- A small pointed shoulder piece on a figurine's right arm. It should break the arm's straight outline by 1.5 to 2 mm.
- Datum: the centre of the round body, x right, y up.
- Body: 42 mm across, standing up from the arm's face.
- The arm is already covered in yellow film. Its upper edge runs from (14, 15.5) to (21, 10.2).
- The piece lies on that film, beside the body.
- No load but a passing finger; indoors.
- 20 a year.

What is wanted is a second layer of yellow that stands past the first. A patch of the 0.15 mm polyester tape does it. It is stiff enough to hold a short free point, and the laser cuts it flat on its liner.

The outline is a triangle with corners at (14, 15.5), (22, 11.7) and (19, 7). An arc of 21.1 mm radius trims it 0.1 mm clear of the body, which removes the first and last corners. The remaining point at (22, 11.7) stands 1.8 mm outside the line of the arm's upper edge.

Only about half of the patch, some 7.5 mm², sticks to the film below. The rest hangs free with its adhesive exposed underneath and will gather dust. A longer point would hang further out on the same small footing, so I stop here.

CAD program (FreeCAD, mm):

```python
"""Shoulder tape."""

import FreeCAD as App
import Part
from FreeCAD import Vector

TAPE = 0.15  # yellow insulating tape; polyester, as a laser can't cut PVC
CAN_D = 42
EAR_ROOT = (14, 15.5)
SHOULDER_PATCH = [EAR_ROOT, (22, 11.7), (19, 7)]
TAPE_GAP = 0.1  # tape to can, holes and edges

points = [Vector(x, y, 0) for x, y in SHOULDER_PATCH[::-1]]
outline = Part.Face(Part.makePolygon(points + points[:1]))

tape = outline.extrude(Vector(0, 0, TAPE))
tape = tape.cut(Part.makeCylinder(CAN_D / 2 + TAPE_GAP, TAPE))

result = tape
Part.show(result)
```
